The backing plate joins a pneumatic gripper to the square steel arm that carries it on a robot. Measured from the middle of its front face, the gripper's base (397 × 86 mm) has M10 threads at (±65, ±25) and (±140, ±25) and 10 mm dowels at (±105, 0). Two support plates, 12 mm thick, stand on the same face with M6 threads at (±45, ±55) and (±69, ±55) and 6 mm dowels at (±57, ±55). The arm, a tube 70 mm square with 10 mm corners, is welded to the middle of the rear face, and all screws go in from that side. The load is 1,000 N in any direction, 312 mm in front of the plate. There is room for 620 × 180 mm, in dry casting dust, and 40 are needed a year.

The arm is welded on, so the plate is S235, laser-cut and faced on both sides. A recess 70.5 mm square and 2 mm deep places the tube for welding. The front face and the dowel holes are cut afterwards, because welding pulls the plate.

At 22 mm thick, the M10 heads sink 11 mm and still have 11 mm of steel under them. The 10 mm dowels get holes 16 mm deep, reamed 0.02 mm under size so that they stay in this plate. Bending is small: 312 N·m shared by both sides of the tube, over 144 × 22² / 6 = 11,600 mm³, gives about 13 MPa away from the screw holes.

The plate is 144 mm high in the middle, where the supports stand. From 105 mm out it tapers to 80 mm at its ends, which saves 1.3 kg and still covers the gripper's base to its end.

The part in FreeCAD (millimetres):

```python
"""Backing plate. It lies on its back; the gripper's face is z = 0."""

import FreeCAD as App
import Part
from FreeCAD import Vector

LEAD = 0.5
CLEAR = {4: 4.5, 5: 5.5, 6: 6.6, 8: 9, 10: 11}  # ISO 273 medium
SINK = {4: 8, 5: 10, 6: 11, 8: 14, 10: 17}  # counterbores for ISO 4762
FRAME_DOWEL = 10
BRIDGE_DOWEL = 6
TIGHT = 0.02
BASE_INSERTS = [(x, z) for x in (-140, -65, 65, 140) for z in (-25, 25)]
BASE_DOWELS = [(-105, 0), (105, 0)]
PLATE_T, PLATE_HALF, PLATE_Z = 22, 227, 72
PLATE_FLAT, PLATE_END_Z, PLATE_R = 105, 40, 8  # it tapers from here to its ends
PLATE_SINK, PLATE_DOWEL_DEPTH = 11, 16
TUBE_S = 70
TUBE_R = 10
TUBE_SINK, TUBE_PLAY = 2, 0.25  # the recess that places the tube for welding
BRIDGE_Z = 55
LEG_SCREWS = (-69, -45, 45, 69)
LEG_SINK = 7
LEG_DOWELS, LEG_DOWEL_DEPTH = (-57, 57), 11


def drilled(x, y, d, depth, lead=0):
    """A hole down from the gripper's face."""
    hole = Part.makeCylinder(d / 2, depth, Vector(x, y, -depth))
    if lead:
        hole = hole.fuse(Part.makeCone(d / 2, d / 2 + lead, lead, Vector(x, y, -lead)))
    return hole


def counterbored(x, y, d, sink, through):
    """A screw hole up from the back, with its counterbore there."""
    back = Vector(x, y, -PLATE_T)
    hole = Part.makeCylinder(CLEAR[d] / 2, through, back)
    return hole.fuse(Part.makeCylinder(SINK[d] / 2, sink, back))


def tube_recess(grown=0.0):
    size = TUBE_S + 2 * grown
    block = Part.makeBox(size, size, TUBE_SINK, Vector(-size / 2, -size / 2, -PLATE_T))
    corners = [e for e in block.Edges if e.BoundBox.ZLength > TUBE_SINK / 2]
    return block.makeFillet(TUBE_R + grown, corners)


def backing_blank():
    points = [
        (PLATE_HALF, -PLATE_END_Z),
        (PLATE_HALF, PLATE_END_Z),
        (PLATE_FLAT, PLATE_Z),
        (-PLATE_FLAT, PLATE_Z),
        (-PLATE_HALF, PLATE_END_Z),
        (-PLATE_HALF, -PLATE_END_Z),
        (-PLATE_FLAT, -PLATE_Z),
        (PLATE_FLAT, -PLATE_Z),
    ]
    outline = Part.makePolygon([Vector(x, y, -PLATE_T) for x, y in points + points[:1]])
    blank = Part.Face(outline).extrude(Vector(0, 0, PLATE_T))
    corners = [
        e for e in blank.Edges
        if e.BoundBox.ZLength > PLATE_T / 2 and abs(e.CenterOfMass.x) > PLATE_HALF - 0.01
    ]
    return blank.makeFillet(PLATE_R, corners)


def legs(xs):
    return [(x, z) for x in xs for z in (-BRIDGE_Z, BRIDGE_Z)]


cuts = [tube_recess(TUBE_PLAY)]
cuts += [counterbored(x, y, 10, PLATE_SINK, PLATE_T) for x, y in BASE_INSERTS]
cuts += [counterbored(x, y, 6, LEG_SINK, PLATE_T) for x, y in legs(LEG_SCREWS)]
cuts += [drilled(x, y, FRAME_DOWEL - TIGHT, PLATE_DOWEL_DEPTH, LEAD) for x, y in BASE_DOWELS]
cuts += [drilled(x, y, BRIDGE_DOWEL - TIGHT, LEG_DOWEL_DEPTH, LEAD) for x, y in legs(LEG_DOWELS)]

plate = backing_blank().cut(cuts).removeSplitter()

result = plate
Part.show(result)
```
